This is the face half of a toy robot's hollow head, which a child turns by hand. Datum: neck axis at the head's underside, y back, z up.

- The back half meets it at y 0. Two 2.2 mm tapping screws come from behind at x 0, z 9.7 and 41.
- The neck is 13.4 mm thick. Its 19 mm flange has its underside at z 3.4. A 13 x 1.5 O-ring at z 2.2 gives friction.
- A 1 mm board with eye lights has its front face at y -8 and 2.4 mm holes at x ±7.9, z 38.1.
- A tinted visor, 30 wide from z 14.5 to 34, is fitted from inside.
- A red chin piece, 1.1 thick, covers z 1.6 to 13.9 and shows two white bars at z 5.9 and 9.
- Ear caps have 5 mm pegs on the side seam at z 18, rising 7° inward.
- The head takes a 90 N upward pull, half of it here.
- 100,000 a year.

The neck has to be trapped without a fastener, so each head half carries half of a 3.15 mm floor that closes under the flange with 0.25 mm of play. The O-ring's seat opens upward in that floor. Outside it, the flange bears on a half ring from 15.8 to 19 mm, or 44 mm²; 45 N gives 1 MPa.

The shell is white ABS, moulded 1.5 mm thick and pulled straight forward. Window, screw pilots and board posts all lie along that pull, so they need no slides. The ear holes are split by the seam for the same reason.

The face stands 0.7 mm proud of the helmet. The two white bars are part of it and pass through slots in the chin, which locates the chin for cementing. Spigots on the screw bosses enter the back half and line up the seam.

CAD program (CadQuery, mm):

```python
"""Head front."""

import math
import cadquery as cq

WALL = 1.5
SEAM = 0.1  # each half shell stops this short of its parting
DRAFT = 1.5
PIN_DRAFT = 0.6
PLAY = 0.25  # on the diameter of a free pivot
LAP, REBATE = 0.8, (0.68, 2)  # the rebate that takes in the lip of the other half shell: height; from and to, under the skin
SMALL = (2.2, 6.5, 4.2, 1.75)
CORED = 7.5  # depth of a pilot hole in diameters, where the wall leaves room
SPIGOT = 1.2  # a boss enters the well of the other half
NECK_RING = (13, 1.5)
STRETCH, SQUEEZE, GLAND = 1.03, 0.2, 1.3  # of the bore; share of the cord; length of its seat in cords
NECK_D = round(STRETCH * NECK_RING[0], 1)
NECK_LONG = 3.4
NECK_RING_Z = 2.2
SMALL_BOARD_T = 1
HEAD_ROWS = [(0, 12.8, -16.5, 14.2, 1.9, 2.5), (2.5, 13.8, -19.2, 16, 1.8, 2.4), (7, 15.2, -20.6, 17.8, 1.8, 2.3), (13, 16.8, -21.2, 19.5, 2, 2.3), (22, 18.5, -21, 21, 2.3, 2.3),
             (31, 19, -21, 21, 2.5, 2.3), (37, 18.3, -20, 19.5, 2.5, 2.3), (41.5, 15.8, -16.8, 16.5, 2.4, 2.3), (44.7, 12.3, -12.8, 12.5, 2.3, 2.3), (46.7, 7.6, -8, 8, 2.2, 2.2), (47.5, 3, -3.2, 3.2, 2.1, 2.1)]
VISOR = [(0, 31.2), (3.4, 31.2), (5.4, 33.8), (13.3, 33.5), (14.9, 31.4), (13.7, 22.7), (5.9, 14.8), (0, 14.5)]
FACE, FACE_H = [(0, 36.4), (13.8, 35.8), (16.3, 31.5), (15.3, 21), (13.2, 11), (7.6, 5.8), (5.6, 0.9), (0, 0.9)], 0.7
JAW_SCOOP = [(8.6, 5.4), (12, 8.6), (11.2, 2.2), (7.4, 2.2)]
CHIN_T = 1.1
CHIN_BARS, CHIN_BAR = (5.9, 9), (2.3, 0.55)
CREST, CREST_H, RIDGE, RIDGE_H = (3.3, 38), 1.5, [(5.2, 50), (5.2, 39.5), (9, 38.5), (12.5, 41), (12.5, 50)], 0.7
EAR_AT = (17.9, 18)
EAR_TILT = 7
EAR_PEG = 5
HEAD_SCREWS = [(0, 9.7), (0, 41)]
EYE_AT = (0, -7, 25)
EYE_HOLES = [(-7.9, 13.1), (7.9, 13.1)]


def tan(degrees):
    return math.tan(math.radians(degrees))


def box(a0, a1, b0, b1):
    return [(a0, b0), (a1, b0), (a1, b1), (a0, b1)]


def flipped(outline):
    return [(-x, z) for x, z in outline[::-1]]


def both(half):
    """A symmetric outline from its right half."""
    half = [p for p, q in zip(half, [half[1], *half[:-1]]) if p[0] or p[1] != q[1]]
    return half + [p for p in flipped(half) if p[0]]


def inset(outline, by):
    """An outline with every side moved inward."""
    pairs = list(zip(outline, outline[1:] + outline[:1]))
    turn = math.copysign(1, sum(p[0] * q[1] - q[0] * p[1] for p, q in pairs))
    normals = [cq.Vector(p[1] - q[1], q[0] - p[0], 0).normalized() * turn for p, q in pairs]
    steps = [(m + n) * (by / (1 + m.dot(n))) for m, n in zip(normals[-1:] + normals, normals)]
    return [(p[0] + s.x, p[1] + s.y) for p, s in zip(outline, steps)]


def pad(outline, y0, y1, draft):
    """An outline extruded from y0 back to y1, narrowing by the draft."""
    long = y0 - y1
    return (
        cq.Workplane("XZ", origin=(0, y0, 0))
        .polyline(outline).close()
        .workplane(offset=long)
        .polyline(inset(outline, long * tan(draft))).close()
        .loft(ruled=True)
    )


def rod(at, d, y0, y1, draft):
    """A round pin of diameter d at y0 that runs to y1, narrowing by the draft."""
    long = abs(y1 - y0)
    cone = cq.Solid.makeCone(d / 2, d / 2 - long * tan(draft), long, cq.Vector(at[0], y0, at[1]), cq.Vector(0, y1 - y0, 0))
    return cq.Workplane(obj=cone)


def flowing(rows):
    """Rows at even steps, on curves that pass through the given ones and never overshoot them."""
    steps = [math.hypot(b[0] - a[0], b[1] - a[1]) for a, b in zip(rows, rows[1:])]
    rates = [[(v - u) / h for u, v in zip(a, b)] for a, b, h in zip(rows, rows[1:], steps)]
    slopes = [rates[0], *([2 * p * q / (p + q) if p * q > 0 else 0 for p, q in zip(a, b)] for a, b in zip(rates, rates[1:])), rates[-1]]
    out, count = [], max(round(sum(steps) / 5), 4)
    for i in range(count + 1):
        s, k = i * sum(steps) / count, 0
        while k < len(steps) - 1 and s > steps[k]:
            s, k = s - steps[k], k + 1
        t, h = s / steps[k], steps[k]
        out.append([(1 + 2 * t) * (1 - t) ** 2 * a + t * (1 - t) ** 2 * h * p + t * t * (3 - 2 * t) * b + t * t * (t - 1) * h * q
                    for a, b, p, q in zip(rows[k], rows[k + 1], slopes[k], slopes[k + 1])])
    return out


def shrunk(grid, wall):
    """A grid of corners (along, across, height) with all its faces moved inward by the wall; the open side runs past the parting."""
    last, wide = len(grid) - 1, len(grid[0]) - 1
    ex, ey, ez = cq.Vector(1, 0, 0), cq.Vector(0, 1, 0), cq.Vector(0, 0, 1)
    faces = [[(b[j + 1] - a[j]).cross(a[j + 1] - b[j]).normalized() for j in range(wide)] for a, b in zip(grid, grid[1:])]
    out = [[] for _ in grid]
    for i, row in enumerate(grid):
        for j, p in enumerate(row):
            held = [(faces[a][b], -wall, 1) for a in (i - 1, i) for b in (j - 1, j) if 0 <= a < last and 0 <= b < wide]
            end = wall if i == 0 else -wall if i == last else None
            held += [(ex, end, 50)] if end else []
            held += [(ez, 0, 50)] if j in (0, wide) else []
            a, b, c = [sum((n * (k * n.dot(e)) for n, _, k in held), e * 0.03) for e in (ex, ey, ez)]
            want = sum((n * (k * by) for n, by, k in held), cq.Vector(0, 0, 0))
            step = cq.Vector(want.dot(b.cross(c)), a.dot(want.cross(c)), a.dot(b.cross(want))) * (1 / a.dot(b.cross(c)))
            out[i].append(cq.Vector(p.x + (end or step.x), p.y + step.y, p.z + step.z if 0 < j < wide else -0.4 * wall * (wall > 0)))
    return out


def helmet(side, wall=0):
    """Half of the sculpted head, with its draft. side: which way along y.
    Rows: (height, half width, lowest, highest y, fullness of the two halves).
    wall: the room inside, or if negative a layer on it."""
    rows = flowing(HEAD_ROWS)
    grid = []
    for s, wide, low, high, a, b in rows:
        top = abs(high if side > 0 else low) - SEAM
        n = b if side > 0 else a
        corners = []
        for k in range(13):
            angle = math.radians(180 - 15 * k)
            c, t = math.cos(angle), math.sin(angle)
            r = (abs(c) ** n + abs(t) ** n) ** (1 / n)
            c, t = c / r, t / r
            corners.append(cq.Vector(s, c * (wide - tan(DRAFT) * top * t), top * t))
        grid.append(corners)
    grid = shrunk(grid, wall) if wall else grid
    middle, half = (rows[0][0] + rows[-1][0]) / 2, (rows[-1][0] - rows[0][0]) / 2

    def placed(p):
        return cq.Vector(p.y, side * (SEAM + p.z), p.x + (middle - p.x) / half * tan(DRAFT) * p.z)

    def section(row):
        start, end = [placed(p + cq.Vector(0, way * tan(DRAFT), 1) * (q - p).Length) - placed(p)
                      for p, q, way in ((row[0], row[1], 1), (row[-1], row[-2], -1))]
        return cq.Edge.makeSpline([placed(p) for p in row], tangents=[start, end * -1], parameters=list(range(len(row))), scale=False)

    sections = [section(row) for row in grid]
    skin = cq.Solid.makeLoft([cq.Wire.assembleEdges([edge]) for edge in sections])
    faces = [face for face in skin.Faces() if face.geomType() == "BSPLINE"]
    chords = [cq.Edge.makeLine(placed(row[0]), placed(row[-1])) for row in (grid[0], grid[-1])]
    base = placed(grid[0][0]).y
    rim = [edge for face in faces for edge in face.Edges() if abs(edge.positionAt(0.5).y - base) < 1e-3]
    for edges in ([sections[0], chords[0]], [sections[-1], chords[1]], rim + chords):
        faces.append(cq.Face.makeFromWires(cq.Wire.assembleEdges(edges)))
    return cq.Workplane(obj=cq.Solid.makeSolid(cq.Shell.makeShell(faces)))


def rebate():
    """The rebate in the rim that takes in the lip of the other half."""
    parting = cq.Face.makePlane(400, 400, cq.Vector(0, 0, 0), cq.Vector(0, 1, 0))
    outer, inner = [
        max(parting.intersect(helmet(1, wall).val()).Faces(), key=lambda face: face.Area()).outerWire().moved(cq.Location(cq.Vector(0, 0.4, 0)))
        for wall in REBATE
    ]
    return cq.Workplane(obj=cq.Solid.extrudeLinear(outer, [inner], cq.Vector(0, -(0.4 + LAP + 0.05), 0)))


def pilot(at, screw, y0, y1):
    """The hole in which a tapping screw cuts its thread."""
    return rod(at, screw[3] + 0.1, y0, y1, PIN_DRAFT)


def layer(outline, high):
    return helmet(-1, -high).intersect(pad(outline, 1, -30, 1.5))


d, length, _, bore = SMALL
x, y, z = EYE_AT
eyes = [(a, z + b) for a, b in EYE_HOLES]

# the room inside, around the bosses and the floor at the neck
room = helmet(-1, WALL)
for at in HEAD_SCREWS:
    boss = rod(at, 2 * d + 0.6, 2, -40, -PIN_DRAFT)
    room = room.cut(boss.cut(pilot(at, SMALL, SPIGOT + 1, SPIGOT - CORED * bore)))
for at in eyes:
    room = room.cut(rod(at, 2 * d + 0.2, y - SMALL_BOARD_T, -25, -0.6))
room = room.cut(pad(box(-20, 20, -1, NECK_LONG - 0.25), 2, -25, -PIN_DRAFT))

# the skin with its raised layers
chin_bars = (
    cq.Workplane("XZ", origin=(0, -19, 0))
    .pushPoints([(0, h) for h in CHIN_BARS])
    .rect(2 * CHIN_BAR[0], 2 * CHIN_BAR[1])
    .extrude(6)
    .edges("|Y").fillet(0.4)
    .intersect(helmet(-1, -FACE_H - CHIN_T - 0.1))
)
head = (
    helmet(-1)
    .union(layer(box(-CREST[0], CREST[0], CREST[1], 52), CREST_H))
    .union(layer(RIDGE, RIDGE_H))
    .union(layer(flipped(RIDGE), RIDGE_H))
    .union(helmet(-1, -FACE_H).intersect(pad(both(FACE), -3, -30, 0.6)))
    .union(chin_bars)
    .cut(rebate())
    .cut(room)
)

# spigots and holes of the screws that join the half shells
for at in HEAD_SCREWS:
    spigot = (
        cq.Workplane("XY", origin=(at[0], 0, at[1]))
        .polyline([(0, -1), (d + 0.05, -1), (d, SPIGOT - 0.3), (d - 0.3, SPIGOT), (0, SPIGOT)])
        .close()
        .revolve(360, (0, 0, 0), (0, 1, 0))
    )
    head = head.union(spigot)
for at in HEAD_SCREWS:
    head = head.cut(pilot(at, SMALL, SPIGOT + 1, SPIGOT + WALL - (length + 0.8)))

# the neck pivot and the seat that squeezes its O-ring, open toward the top
cord = NECK_RING[1]
neck = cq.Workplane("XY", origin=(0, 0, -1)).circle((NECK_D + PLAY) / 2).extrude(3)
gland = (
    cq.Workplane("XY", origin=(0, 0, NECK_RING_Z - GLAND * cord / 2))
    .circle(NECK_D / 2 + cord * (1 - SQUEEZE))
    .extrude(GLAND * cord + 1)
)
head = head.cut(neck).cut(gland)

# eyes, visor and jaw
for at in eyes:
    head = head.cut(pilot(at, SMALL, y, y - length - 0.8))
head = head.cut(pad(inset(both(VISOR), -0.25), -4, -25, 0.6))
for outline in (JAW_SCOOP, flipped(JAW_SCOOP)):
    head = head.cut(pad(outline, -2, -25, -0.6).cut(helmet(-1, 0.5)))

# ears
ear = (
    cq.Workplane("YZ", origin=(-4, 0, 0))
    .circle((EAR_PEG + 0.1) / 2)
    .extrude(6)
    .rotate((0, 0, 0), (0, 1, 0), EAR_TILT)
    .translate((EAR_AT[0], 0, EAR_AT[1]))
)
head = head.cut(ear).cut(ear.rotate((0, 0, 0), (0, 0, 1), 180))

result = head
```
